- A pair of these holds a polymer pump block in front of a steel bulkhead.
- Datum: the bulkhead's front face, on the pin's axis; forward is positive.
- The block's flat back stands at +44 mm. An M4 screw comes through the block and ends at +37 mm.
- The bulkhead is 2.28 mm thick, with a 6.6 mm hole. Right behind it lies a 12.7 mm aluminium plate, tapped M6 through.
- The pin is tightened from the front, before the block goes on.
- Load: 50 bar on a 6 mm piston pushes the block down with 141 N, 60 mm in front of the bulkhead. The two pins share it.
- Water, polymer and salt buffer may splash it.
- Quantity: 1000 a year.

Salt buffer can reach the pin, so it is stainless steel, in the free-cutting grade 303 because nearly all of it is turned.

Taken alone as a cantilever, each pin carries 141/2 x 60 = 4230 N mm. At 12.5 mm diameter that gives 4230/192 mm³ = 22 MPa.

The weakest section is the 4.6 mm neck behind the shoulder. To keep the shoulder seated it must pull 4230/6.25 = 677 N, which is 677/16.6 mm² = 41 MPa, still low for this steel. The neck is 2 mm long and lies inside the bulkhead, so the thread's run-out can't hold the shoulder off the sheet. The M6 thread then has about 9 mm in the plate.

The front end is tapped M4, 10 mm deep, for the 7 mm of screw that arrives there. Two flats, 11 mm across and 7 mm long, take a spanner.

CAD program (FreeCAD, mm):

```python
"""Mounting pin. z = 0 is its front end, against the block's back; z points forward, so the bulkhead's front face is at z = -44."""

import FreeCAD as App
import Part
from FreeCAD import Vector

PITCH = {3: 0.5, 4: 0.7, 6: 1}
BULKHEAD = 140
ARRAY_X = 80
BLOCK_DEPTH = 32


def spanner_flats(body, across, depth):
    width = 20
    thickness = 10 - across / 2
    for y in (across / 2, -10):
        body = body.cut(Part.makeBox(width, thickness, depth, Vector(-width / 2, y, -depth)))
    return body


def turned(*profile):
    """Revolves a closed profile of (diameter, z)."""
    points = [Vector(0, d / 2, z) for d, z in profile]
    face = Part.Face(Part.makePolygon(points + points[:1]))
    return face.revolve(Vector(0, 0, 0), Vector(0, 0, 1), 360)


def threaded(body, d, depth):
    core, floor = d - PITCH[d], -depth - 2 * PITCH[d]
    body = body.cut(Part.makeCylinder(core / 2, -floor, Vector(0, 0, floor)))
    return body.cut(Part.makeCylinder(d / 2, depth, Vector(0, 0, -depth)))


end = ARRAY_X + BLOCK_DEPTH / 2 - BULKHEAD
pin = turned((0, 0), (11.5, 0), (12.5, -0.5), (12.5, end), (4.6, end), (4.6, end - 2), (6, end - 2), (6, end - 11.3), (4.6, end - 12), (0, end - 12))
pin = spanner_flats(pin, 11, 7)
pin = threaded(pin, 4, 10)

result = pin.removeSplitter()
Part.show(result)
```
